This piece joins a lamp's head to its wire clamp and is the inner half of the aiming joint. All positions are from the joint's centre.

- Head side: two parallel ears, 7.6 mm apart, with round seats for a 12 mm ball. They squeeze it with 236 N and reach up to 9.8 mm from the centre. The stud must tilt 6° either way between them.
- Clamp side: a coil of 3.8 mm steel wire, mean radius 12.5 mm, its axis 30 mm away and square to the stud. The two middle turns are 6.2 mm apart on centres and spread at about 70 N/mm. The stud must stay on these turns without altering the wire.
- Aiming the head puts up to 0.65 N m on the stud, about its own axis or about the coil's.
- Indoors, in view. 20,000 a year.

A ball, a thin shank and two curved grooves in one small piece suit zinc die-casting, tumbled and nickel-plated. The die parts between the grooves, and a slide cores the ball from its free end to keep the section even.

The 5.5 mm shank has 1.05 mm to each ear, which allows 6° of tilt at their ends. The shank begins to widen into the 11 mm collar at about 12 mm, beyond the ears.

The grooves lie 17.5 mm from the centre and follow the coil's curve. They hold the turns 7.7 mm apart, 1.5 mm wider than wound, for a pinch of about 105 N. Being about 9 mm long, they resist twist with about 0.95 N m. Flanks of 5° and 30° wedge the wire 0.4 mm clear of the floor, so it cannot rattle.

The point is a flat wedge, 1.6 mm thick at the tip and 6.6 at the shoulder. It spreads the turns 4.2 mm on the way in, at about 300 N.

The part in FreeCAD (millimetres):

```python
"""Ball stud."""

from math import cos, radians, sin, tan

import FreeCAD as App
import Part
from FreeCAD import Vector

WIRE_D, COIL_R = 3.8, 12.5
STUD_PITCH = 6.2
BALL_D, BALL_AT, SHANK_D, SHANK_R = 12, 30, 5.5, 0.8
CORE_D, CORE_DEPTH, CORE_DRAFT = 5, 8, 3  # the ball is cored from its free end
COLLAR_D, COLLAR_AT, COLLAR_CONE = 11, 14, 1.5
WEDGE = 1.5  # the stud holds the middle turn so much wider than it is wound, with 105 N
COLLAR_FLANK, POINT_FLANK, SEAT_CLEAR, ROOT_R = 5, 30, 0.4, 0.5  # the wire wedges between the flanks, clear of the floor
POINT_T, POINT_LAND, POINT_L, TIP_D, TIP_T = 6.6, 2.6, 6.5, 6, 1.6  # flat, so that it opens the turn only 4.2 on its way in
SEAT_AT, SEAT_SIDE = BALL_AT - COIL_R, (STUD_PITCH + WEDGE) / 2
STUD_TIP = SEAT_AT + POINT_L


def flank_point(y, side):
    """(y, z) on the seat's flank toward the point (1) or the collar (-1), which touches the seated wire."""
    slope = radians(POINT_FLANK if side > 0 else COLLAR_FLANK)
    return y, SEAT_AT + side * (WIRE_D / 2 + (y - SEAT_SIDE) * sin(slope)) / cos(slope)


def ball_core():
    end_r = CORE_D / 2 - CORE_DEPTH * tan(radians(CORE_DRAFT))
    core = Part.makeCone(CORE_D / 2, end_r, CORE_DEPTH, Vector(0, 0, -BALL_D / 2))
    end_edge = max(core.Edges, key=lambda edge: edge.CenterOfMass.z)
    return core.makeFillet(CORE_D / 4, [end_edge])


floor = SEAT_SIDE - WIRE_D / 2 - SEAT_CLEAR
points = [Vector(x, 0, z) for x, z in [
    (0, 0), (SHANK_D / 2, 0), (SHANK_D / 2, COLLAR_AT - COLLAR_CONE), (COLLAR_D / 2, COLLAR_AT),
    (COLLAR_D / 2, SEAT_AT + POINT_L / 2), (TIP_D / 2, STUD_TIP), (0, STUD_TIP)]]
profile = Part.Face(Part.makePolygon(points + points[:1]))
stud = profile.revolve(Vector(0, 0, 0), Vector(0, 0, 1), 360)
stud = stud.fuse(Part.makeSphere(BALL_D / 2))
shank_ends = [edge for edge in stud.Edges
              if len(edge.Vertexes) == 1 and abs(edge.Vertexes[0].X - SHANK_D / 2) < 0.01]
stud = stud.makeFillet(SHANK_R, shank_ends).cut(ball_core())

points = [Vector(0, y, z) for y, z in [
    flank_point(COLLAR_D, -1), flank_point(floor, -1), flank_point(floor, 1), flank_point(POINT_T / 2, 1),
    (POINT_T / 2, SEAT_AT + POINT_LAND), (TIP_T / 2, STUD_TIP), (COLLAR_D, STUD_TIP)]]
profile = Part.Face(Part.makePolygon(points + points[:1]))
seat = profile.revolve(Vector(0, 0, BALL_AT), Vector(0, 1, 0), 360)
roots = [edge for edge in seat.Edges
         if len(edge.Vertexes) == 1 and abs(edge.Vertexes[0].Y - floor) < 0.01]
seat = seat.makeFillet(ROOT_R, roots)

result = stud.cut(seat).cut(seat.mirror(Vector(0, 0, 0), Vector(0, 1, 0))).removeSplitter()
Part.show(result)
```
